A small robot drives along a flat stand, and this piece ends its run. Two rubber buffers under the robot run into it and so set where it parks. Datum: the stand's top, on the centre line, at the plane where the buffers must touch; the robot comes from -x.

The buffers are 40 mm wide, centred at y = ±80 mm, and reach from 5 to 15 mm above the top. The robot can be 20 mm off to either side. Each buffer pushes with up to 360 N. On the way, motors pass over the piece as low as 13.7 mm, and the wheels need everything beyond y = ±130 mm. There's 60 mm of room behind the plane. The top is 3 mm aluminium sheet, open from below. 25 a year, indoors.

Height is squeezed from both sides: the motors come down to 13.7 mm, and the buffers start at 5 mm. A bar 12 mm high clears the motors by 1.7 mm and still catches 7 mm of each buffer. That is 280 mm² of rubber, at 1.3 MPa.

The length follows from the offset: 80 + 20 + 20 = 120 mm to each side, so 240 mm in all, and each buffer stays fully on the bar.

The push acts about 8.5 mm up, so 720 N tries to tip the bar with 6.1 N·m. With 30 mm of width it pivots 15 mm from its middle row of screws, and three M4 screws share some 410 N. Their threads go right through, at y = 0 and ±100 mm, and are reached from below, so no screw head stands in the motors' way.

Flat bar of 6061-T6 comes in this section. It is only sawn, drilled and tapped, then anodised.

The model, in CadQuery:

```python
"""Dock stop. Flat bar, lying across the stand between the wheels; the motors pass over it.

Origin in the middle of its underside, 15 mm behind the plane where the buffers touch.
"""

import cadquery as cq

POST_L = 30
DOCK_STOP_H = 12  # the front motors dip as their wheels spring, and pass over it even at their lowest
DOCK_STOP_L = 240
DOCK_STOP_HOLES = [(0, y) for y in (-100, 0, 100)]

bar = (
    cq.Workplane("XY")
    .box(POST_L, DOCK_STOP_L, DOCK_STOP_H, centered=(True, True, False))
    .faces(">Z")
    .workplane(origin=(0, 0, DOCK_STOP_H))
    .pushPoints(DOCK_STOP_HOLES)
    .hole(4)  # M4
)

result = bar
```
